Every rear connection of a plate washer passes this panel, which must be earthed and let out the heat of a 75 W supply. Datum: x from the centre line seen from the front, y back from the deck's edge, z up from the bench. The chassis floor is at z 13.5, with holes at y 351.4, x -150, 0 and 150. The housing's window spans x ±195, z 24 to 118, and its screws come in at x ±150, z 124.5. Hose fittings of 6.35 mm: x -153, -126, -99 at z 96, and x -72 at z 104. M14 air ports: x -166 and -72, z 70. At z 40: 8 mm sockets at x -5, 12, 29, 46, and a DE-9 socket at x 76. At z 62: a C14 inlet at x 168 and a rocker switch at x 122. An M4 earth stud stands at x 106, z 38. A board with holes 101 x 55 mm apart is centred at x 35, z 92, inside. Yearly need: 1,500.

So many cut-outs in one flat face suit a laser, and the earth connection wants metal. I take 1.5 mm galvanised sheet with a 19 mm foot folded forward onto the chassis.

The panel is 396 mm wide and reaches z 131, so it overlaps the window at the sides and top. Three M4 nuts hold the foot, and two M3 nuts at the top take the housing's screws. Plugs are therefore pushed against a sheet held at both edges.

The DE-9 socket is mounted from inside, and its 18.6 x 11 mm cut-out lets the plug's shell through. The inlet's screws, the housing's screws and the board's standoffs all use pressed-in hardware, so one hole size of 4.2 mm serves them.

Eleven upright slots, 3 x 24 mm, let out warm air above the mains inlet and are too narrow for a finger. Their outer edges are chamfered 0.3 mm on the mill, since hands pass there.

The part in CadQuery (millimetres):

```python
"""Rear panel."""

import cadquery as cq

BASE_Z = 12
REAR_SCREW_X, REAR_SCREW_Z = 150, 124.5
BULKHEAD_HOLE = 6.6
SHEET = 1.5
FLOOR = BASE_Z + SHEET
CLEAR = {3: 3.4, 4: 4.5}
CLINCH_HOLE = {3: 4.2, 4: 5.4}
FOOT_W, FOOT_NUT = 19, 10.5  # a bracket's foot, and where its nuts sit, from the far face of the upright
PANEL_X, PANEL_Y, PANEL_TOP, PANEL_NUTS = 198, 361.9, 131, (-150, 0, 150)
SHELF_Z = 88
PANEL_EARTH = (106, 38)
VALVE_X = (-180, -153, -126, -99, -72)
VALVE_Z = SHELF_Z + 8
VACUUM_PORT_Z = 70
AIR_PORTS = (VALVE_X[4], -166)
WASTE_X = VALVE_X[4]
WASTE_Z = 104
AIR_PORT = 14
INLET_X, SWITCH_X, MAINS_Z, INLET_CUT, INLET_HOLES, SWITCH_CUT = 168, 122, 62, (27.5, 31.5), 40, (19.2, 12.9)  # IEC 60320 C14
JACK_X, SERIAL_X, SOCKET_Z, SERIAL_CUT, SERIAL_HOLES = (-5, 12, 29, 46), 76, 40, (18.6, 11), 25  # D-sub DE-9, mounted from inside: the cut-out passes the plug's shell
VENTS, VENT, VENT_Z, VENT_BEVEL = range(108, 189, 8), (3, 24), 102, 0.3
MAIN_BOARD = (110, 64)
BOARD_HOLE_INSET = 4.5
MAIN_X, MAIN_Z = 35, 92


def grid(u, v):
    return [(a * u / 2, b * v / 2) for a in (-1, 1) for b in (-1, 1)]


def pair(middle, apart):
    return middle - apart / 2, middle + apart / 2


def board_holes(size):
    return grid(size[0] - 2 * BOARD_HOLE_INSET, size[1] - 2 * BOARD_HOLE_INSET)


REAR_PORTS = [(x, VALVE_Z) for x in VALVE_X[1:4]]

part = (
    cq.Workplane("YZ", origin=(-PANEL_X, 0, 0))
    .polyline([
        (PANEL_Y - FOOT_W, FLOOR),
        (PANEL_Y, FLOOR),
        (PANEL_Y, PANEL_TOP),
        (PANEL_Y - SHEET, PANEL_TOP),
        (PANEL_Y - SHEET, FLOOR + SHEET),
        (PANEL_Y - FOOT_W, FLOOR + SHEET),
    ])
    .close()
    .extrude(2 * PANEL_X)
    .edges(cq.selectors.NearestToPointSelector((0, PANEL_Y - SHEET, FLOOR + SHEET)))
    .fillet(SHEET)
    .edges(cq.selectors.NearestToPointSelector((0, PANEL_Y, FLOOR)))
    .fillet(2 * SHEET)
)

rear = cq.Workplane("XZ", origin=(0, PANEL_Y, 0))
part = (
    part.copyWorkplane(rear)
    .pushPoints([*REAR_PORTS, (WASTE_X, WASTE_Z)])
    .circle(BULKHEAD_HOLE / 2)
    .pushPoints([(x, VACUUM_PORT_Z) for x in AIR_PORTS])
    .circle(AIR_PORT / 2 + 0.15)
    .pushPoints([(x, SOCKET_Z) for x in JACK_X])
    .circle(4.1)
    .pushPoints([PANEL_EARTH])
    .circle(2)
    .pushPoints([(x, SOCKET_Z) for x in pair(SERIAL_X, SERIAL_HOLES)])
    .circle(CLEAR[3] / 2)
    .pushPoints([(SWITCH_X, MAINS_Z)])
    .rect(*SWITCH_CUT)
    .pushPoints([(x, VENT_Z) for x in VENTS])
    .slot2D(VENT[1], VENT[0], 90)
    .pushPoints([
        *((x, MAINS_Z) for x in pair(INLET_X, INLET_HOLES)),
        (-REAR_SCREW_X, REAR_SCREW_Z),
        (REAR_SCREW_X, REAR_SCREW_Z),
        *((MAIN_X + u, MAIN_Z + v) for u, v in board_holes(MAIN_BOARD)),
    ])
    .circle(CLINCH_HOLE[3] / 2)
    .cutBlind(SHEET)
)

for x, z, size in ((SERIAL_X, SOCKET_Z, SERIAL_CUT), (INLET_X, MAINS_Z, INLET_CUT)):
    opening = (
        cq.Workplane("XZ", origin=(x, PANEL_Y, z))
        .rect(*size)
        .extrude(SHEET)
        .edges("|Y")
        .fillet(2)
    )
    part = part.cut(opening)

part = (
    part.faces(">Y")
    .edges(cq.selectors.BoxSelector(
        (VENTS[0] - VENT[0], PANEL_Y - 1, VENT_Z - VENT[1] / 2),
        (VENTS[-1] + VENT[0], PANEL_Y + 1, VENT_Z + VENT[1] / 2),
    ))
    .chamfer(VENT_BEVEL)
)

nut_holes = (
    cq.Workplane("XY", origin=(0, 0, FLOOR))
    .pushPoints([(x, PANEL_Y - FOOT_NUT) for x in PANEL_NUTS])
    .circle(CLINCH_HOLE[4] / 2)
    .extrude(SHEET)
)

result = part.cut(nut_holes)
```
